This part holds a small rubber diaphragm against the underside of a steriliser's lid boss, inside the chamber. Positions are from the boss's axis; the diaphragm lies at 0°.
- The boss's face is flat and 72 mm across, with three blind M4 threads at radius 27, at 75°, 180° and 285°.
- The diaphragm is centred at radius 17.5. Its hem is 32 mm across and stands 0.4 mm proud of the boss; it must be pressed flush, which takes up to 500 N.
- The diaphragm's cup, 17.2 mm across, must be supported at rest, yet steam must reach it freely.
- Steam is on both sides of the part, at up to 134 °C.
- Removable for changing the diaphragm.
- 1,500 a year.

A flat disc can press the hem, carry the cup and let the steam in, so I cut one from 304 sheet by laser, with no bends. It is 70 mm across, just inside the boss's edge, and covers the whole hem, which reaches out to 33.5 mm.

Steam presses equally on both faces, so the hem sets the thickness. Its centre lies 10.5 mm beyond the line through the two nearest screws, so 500 N bends the disc there with 5,250 N mm. About 59 mm of metal is left along that line. At 3 mm thick it sees 59 MPa; at 1 mm it would see over 500 MPa and curl away from the hem.

The steam port is 12 mm, centred under the cup. That leaves a 2.6 mm ledge all round for the cup to rest on. Three 4.5 mm holes take the M4 screws, so the disc comes off from below.

The part in OpenSCAD (millimetres):

```openscad
// Lock clamp.

$fn = 96;

CLEAR4 = 4.5;
LOCK_R = 17.5;
CLAMP_D = 70;
CLAMP_T = 3;
CLAMP_PORT = 12;

function polar(r, angle) = [r * cos(angle), r * sin(angle)];

CLAMP_SCREWS = [for (a = [75, 180, 285]) polar(27, a)];

module clamp_outline() {
    difference() {
        circle(d = CLAMP_D, $fn = 192);
        translate([LOCK_R, 0])
            circle(d = CLAMP_PORT);
        for (p = CLAMP_SCREWS)
            translate(p)
                circle(d = CLEAR4);
    }
}

linear_extrude(CLAMP_T)
    clamp_outline();
```
